- Small pinion fixed in a wheel to form one compound gear; a servo has three. Datum: the wheel's face, where the teeth begin.
- Runs on a hardened pin, Ø1.04.
- Drives a 40-tooth wheel, module 0.2, 25°, shift -0.35, addendum 1 module, 5.0 away, up to 1.8 wide.
- Its own wheel is 1.0 thick at the centre, with a hole shaped like a 10-tooth pinion of module 0.2 and cut off at Ø2.0.
- Two of these gears share one pin with their pinions facing each other. Their wheel faces are 4.35 apart, and they turn at different speeds, up to 8,200 rpm.
- Worst torque: 0.2 N m for seconds, at the slowest of the three.
- Greased.
- Needed: 15,000 a year.

At a pitch radius of 1 mm, 0.2 N m is 200 N on the teeth, so the pinion is of 16MnCr5, case-hardened. It has 10 teeth. At 25° fewer than 12 would be undercut, and the shift of +0.35 prevents that while it keeps the centres at 5.0.

The teeth are 2.05 wide and cover the 1.8 wheel. They run on below the shoulder as a 1.0 long stub, which needs no other key in the wheel. Its tips are ground to Ø2.01, 0.01 tight.

A Ø1.6 hub, 0.1 high, forms the free end. It lies inside the tooth roots, so two facing pinions rub on hubs and not on teeth, with 4.35 - 2 x 2.15 = 0.05 between them.

The blank is metal injection moulded. The bore is drilled small and broached to 1.05, which leaves about 0.3 of metal below the roots.

The part in FreeCAD (millimetres):

```python
"""Pinion."""

import math
import FreeCAD as App
import Part
from FreeCAD import Vector

PRESSURE_ANGLE = 25  # at 20 degrees the roots of the 40-tooth wheel that the slowest pinion drives would not bear a stall
SLOW_THINNED = 0.005
MODULE = 0.2
COUNT = 10
SHIFT = 0.35
ADDENDUM = 0.8
DEDENDUM = 1.2
TIP_D = MODULE * (COUNT + 2 * ADDENDUM + 2 * SHIFT)

STUB_D = 2
STUB_LONG = 1
STUB_PRESS = 0.01
PINION_WIDE = 2.05
HUB_D = 1.6
HUB_HIGH = 0.1
TOOTH_BREAK = 0.08
PIN_BORE = 1.05


def polar(radius, angle):
    return Vector(radius * math.cos(angle), radius * math.sin(angle), 0)


def toothed():
    """The outline of a spur gear, with a tooth on +x. Each root is one arc, tangent to both flanks."""
    alpha, pitch = math.radians(PRESSURE_ANGLE), MODULE * COUNT / 2
    tip, base = TIP_D / 2, pitch * math.cos(alpha)
    root = tip - (ADDENDUM + DEDENDUM) * MODULE
    thick = MODULE * (math.pi / 2 + 2 * SHIFT * math.tan(alpha)) - SLOW_THINNED
    step, at_base = 2 * math.pi / COUNT, thick / (2 * pitch) + math.tan(alpha) - alpha

    def flank(roll, middle, side):
        """A point of the involute; roll is the angle of thread unwound from the base circle."""
        return polar(base * math.hypot(1, roll), middle + side * (at_base - roll + math.atan(roll)))

    def root_circle(roll):
        """How far out the centre lies, and the radius, of the circle that touches both flanks of a gap at this roll."""
        angle = step / 2 - at_base + roll
        return base / math.cos(angle), base * (math.tan(angle) - roll)

    def flank_edge(middle, side):
        curve = Part.BSplineCurve()
        curve.interpolate([flank(first + (last - first) * k / 4, middle, side) for k in range(5)])
        return curve.toShape()

    last = math.sqrt((tip / base) ** 2 - 1)
    low, first = 0, last
    while first - low > 1e-9:
        roll = (low + first) / 2
        centre, radius = root_circle(roll)
        if centre - radius < root:
            low = roll
        else:
            first = roll

    edges = []
    for middle in (k * step for k in range(COUNT)):
        edges.append(flank_edge(middle, -1))
        edges.append(Part.Arc(flank(last, middle, -1), polar(tip, middle), flank(last, middle, 1)).toShape())
        edges.append(flank_edge(middle, 1))
        edges.append(Part.Arc(flank(first, middle, 1), polar(root, middle + step / 2), flank(first, middle + step, -1)).toShape())
    return Part.Face(Part.Wire(edges))


def turned(profile):
    """Revolves a profile of (diameter, z) about z."""
    points = [Vector(d / 2, 0, z) for d, z in profile]
    section = Part.Face(Part.makePolygon(points + points[:1]))
    return section.revolve(Vector(0, 0, 0), Vector(0, 0, 1), 360)


def pinion_profile(stub_d, wide):
    """A pinion's outside, as (diameter, z): the stub with its lead-in below z = 0, the teeth and the hub above."""
    return [
        (stub_d - 2 * TOOTH_BREAK, -STUB_LONG),
        (stub_d, TOOTH_BREAK - STUB_LONG),
        (stub_d, 0),
        (TIP_D, 0),
        (TIP_D, wide - TOOTH_BREAK),
        (TIP_D - 2 * TOOTH_BREAK, wide),
        (HUB_D, wide),
        (HUB_D, wide + HUB_HIGH),
    ]


z0, z1 = -STUB_LONG, PINION_WIDE + HUB_HIGH
blank = turned([(PIN_BORE, z0), *pinion_profile(STUB_D + STUB_PRESS, PINION_WIDE), (PIN_BORE, z1)])
# the seam of the turned faces goes into a tooth gap
blank.rotate(Vector(0, 0, 0), Vector(0, 0, 1), 180 / COUNT)

teeth = toothed()
teeth.translate(Vector(0, 0, z0 - 1))
gear = blank.common(teeth.extrude(Vector(0, 0, z1 - z0 + 2)))

result = gear
Part.show(result)
```
